Design the screw that moves the slider of a micro linear servo. Take the ball bearing's inward face as zero and count towards the gear. The bearing (1.0 mm bore, 1.6 mm inner ring, 1.0 mm wide) lies on the far side of zero; beyond it a 2.0 mm long collar, threaded M1 x 0.25 and countersunk to 1.1 mm at both ends, clamps the inner ring. A wall with a 2.1 mm hole fills 0 to 0.4 mm. The slider's nut, M1.5 x 0.35 with a 1.2 mm core and countersunk to 1.8 mm at the bearing's end, works between 0.4 and 14.8 mm. A 1.2 mm plain hole supports the screw from 14.8 to 15.8 mm, and a gear with a 0.76 mm bore sits from 16.3 to 17.6 mm. The screw is wound through the nut from the bearing's side. It turns at up to 18,500 rpm and carries 0.98 N either way, applied 2.4 mm off its axis, with peaks of 1.8 N. Yearly need: 200,000.

Everything towards the gear must pass through the nut, and that orders the diameters: 0.8 mm for the gear's seat, then a 1.15 mm journal that clears the 1.2 mm core, then the M1.5 thread.

At 200,000 a year the blank is turned from 304 stainless bar on a sliding-head lathe, and both threads and the gear seat's knurl are rolled. Cold heading won't do: the gear's seat would lose 57% of the section of 1.22 mm wire, and the bearing needs a square shoulder and a seat true to about 0.01 mm. The journal stays smooth against its plain hole. One pitch of plain blank remains beside the shoulder as the thread's run-out. At 1.22 mm it is thicker than the nut's core, and the nut's countersunk mouth clears it at the end of the travel.

The shoulder is 1.5 mm across and 0.3 mm long, so it bears on the 1.6 mm inner ring alone. The ring's seat is 0.99 mm, a sliding fit, because the collar does the clamping. The M1 thread starts 0.1 mm beyond the bearing's face, and the collar's countersunk mouth clears the plain 0.84 mm neck before it, so the collar can close fully.

At its peak, the off-axis load bends the screw with at most 1.8 x 2.4 = 4.3 N mm, about 41 MPa in the thread's root.

The part in CadQuery (millimetres):

```python
"""Lead screw. Along Z, with the gear's end lowest: the bearing's inward face, the brief's zero, lies at Z = 7.9, and the brief counts towards -Z."""

import cadquery as cq

WHEEL_T = 0.85
WHEEL_X = -9.7
WHEEL_HUB_L = 0.45
LEAD_IN = 0.1
BEARING_BORE = 1.0
BEARING_W = 1.0
BEARING_X = 7.9
THREAD_D = 1.5  # class 4f in a 4H nut
THREAD_PLAY = 0.05  # running clearance, off the screw's pitch diameter
LEAD = 0.35
TIP_PITCH = 0.25
TIP_X = 11.5
SEAT_D = 0.8  # in the wheel; its rolled knurl is drawn plain
SHOULDER_X = WHEEL_X + WHEEL_T + WHEEL_HUB_L
JOURNAL_PLAY = 0.05  # greased; the journal passes the nut's core with the same play
ABUTMENT_D = 1.5  # the plain, square shoulder for the inner ring; a 681 asks 1.4
ABUTMENT_L = 0.3
RING_PLAY = 0.01  # the inner ring slides on, and the collar clamps it
RING_LEAD_IN = 0.15
THREAD_TO = BEARING_X - ABUTMENT_L - LEAD
THREAD_BLANK_D = THREAD_D - 0.65 * LEAD - THREAD_PLAY  # before rolling; a pitch of it stays as the run-out
TIP_FROM = BEARING_X + BEARING_W - RING_LEAD_IN + TIP_PITCH
TIP_BLANK_D = BEARING_BORE - 0.65 * TIP_PITCH
END_CHAMFER = 0.12
CHANNEL_X = (-6.9, 7.5)
JOURNAL_D = 1.2  # the plain hole that supports the screw; the journal itself is thinner by its play


def screw_outline(thread_d, tip_d):
    """Diameter and place of each corner along the lead screw, with its two threads at the diameters given."""
    journal_d, ring_d = JOURNAL_D - JOURNAL_PLAY, BEARING_BORE - RING_PLAY
    abutment_x, ring_end = BEARING_X - ABUTMENT_L, BEARING_X + BEARING_W
    return [
        (SEAT_D - 2 * END_CHAMFER, WHEEL_X), (SEAT_D, WHEEL_X + END_CHAMFER), (SEAT_D, SHOULDER_X),  # the wheel's seat
        (journal_d - LEAD_IN, SHOULDER_X), (journal_d, SHOULDER_X + LEAD_IN), (journal_d, CHANNEL_X[0]),  # plain journal
        (thread_d, CHANNEL_X[0] + LEAD / 2), (thread_d, THREAD_TO),  # the slider's thread
        (THREAD_BLANK_D, THREAD_TO), (THREAD_BLANK_D, abutment_x),
        (ABUTMENT_D, abutment_x), (ABUTMENT_D, BEARING_X),  # the bearing's shoulder
        (ring_d, BEARING_X), (ring_d, ring_end - RING_LEAD_IN), (TIP_BLANK_D, ring_end),  # and its seat
        (TIP_BLANK_D, TIP_FROM), (tip_d, TIP_FROM), (tip_d, TIP_X - END_CHAMFER), (tip_d - 2 * END_CHAMFER, TIP_X),  # the collar's thread
    ]


screw = (
    cq.Workplane("XZ")
    .polyline([(0, WHEEL_X), *[(d / 2, x) for d, x in screw_outline(THREAD_D, BEARING_BORE)], (0, TIP_X)])
    .close()
    .revolve(360, (0, 0, 0), (0, 1, 0))
)

result = screw
```
